Computer and switchgear stand in a sheet-metal cabinet in a dusty workshop, at 5 to 40 °C. Please design its top, 60 a year.

The body is 600 mm wide and 598.5 deep. Its side walls end 1.5 mm below the finished top and are welded to the roof. Their edges turn inward at front and back, and leave 510 mm open between them.

Heights are measured down from the top. In front, a door presses a foam strip on the body between 3 and 13 mm. A bracket for the door's stay, 280 mm wide, is welded behind that front face between 4 and 25 mm. If someone pushes the edge of the open door with 100 N, the stay pulls with 100 x 592 / 181 = 330 N. At the back, a screwed panel begins at 10 mm and must close against the body.

Dust settles from above, so the roof is one plate, without holes but for the reliefs beside its lips. It is 1.5 mm DC01, laser-cut and folded to 600 x 598.5 mm with corners of 3 mm radius, and lies over the ends of both side walls. It is powder coated with the welded body.

Two lips fold down between the walls' edges. Each is 509 mm long, which leaves 0.5 mm at both ends for fitting and welding. Reliefs cut 4.5 mm deep beside them let the lips bend without tearing the plate. Left open, they would be four slots through the roof, each 1.5 mm wide and 4.5 deep, and dust would fall through them into the cabinet. So they are welded shut when the lips are welded to the walls, and ground flush before the body is coated.

The front lip is 22 mm high. The foam strip finds a flat face on it, and the stay's bracket overlaps it by 18 mm for its weld. The bracket spreads the 330 N over 280 mm of the lip.

The back lip is 30 mm high, so the rear panel, which begins 10 mm down, laps it by 20.

The part in CadQuery (millimetres):

```python
"""Roof."""

import cadquery as cq

SHEET = 1.5
CAB_W = 600
CAB_D = 640
CAB_FRONT, CAB_BACK = 40, CAB_D - SHEET  # faces of the welded body
JAMB_X = 255  # half the opening
SILL_H = 30
SHELF_LIP = 22

# a plate over the ends of both sides, with its face at z = 0
plate = (
    cq.Workplane("XY")
    .center(0, (CAB_FRONT + CAB_BACK) / 2)
    .rect(CAB_W, CAB_BACK - CAB_FRONT)
    .extrude(-SHEET)
    .edges("|Z")
    .fillet(2 * SHEET)
)

# bend reliefs; the slots that stay open beside the lips are welded shut with the body
reliefs = (
    cq.Workplane("XY")
    .pushPoints([(0, CAB_FRONT), (0, CAB_BACK)])
    .rect(2 * (JAMB_X + SHEET - 0.5), 6 * SHEET)
    .extrude(-SHEET)
)

# lips between the jambs, bent with an inside radius of SHEET
folded = (
    cq.Workplane("YZ")
    .moveTo(CAB_FRONT, -SHELF_LIP)
    .lineTo(CAB_FRONT, -2 * SHEET)
    .tangentArcPoint((CAB_FRONT + 2 * SHEET, 0), relative=False)
    .lineTo(CAB_BACK - 2 * SHEET, 0)
    .tangentArcPoint((CAB_BACK, -2 * SHEET), relative=False)
    .lineTo(CAB_BACK, -SILL_H)
    .lineTo(CAB_BACK - SHEET, -SILL_H)
    .lineTo(CAB_BACK - SHEET, -2 * SHEET)
    .tangentArcPoint((CAB_BACK - 2 * SHEET, -SHEET), relative=False)
    .lineTo(CAB_FRONT + 2 * SHEET, -SHEET)
    .tangentArcPoint((CAB_FRONT + SHEET, -2 * SHEET), relative=False)
    .lineTo(CAB_FRONT + SHEET, -SHELF_LIP)
    .close()
    .extrude(JAMB_X - 0.5, both=True)
)

roof = plate.cut(reliefs).union(folded)

result = roof
```
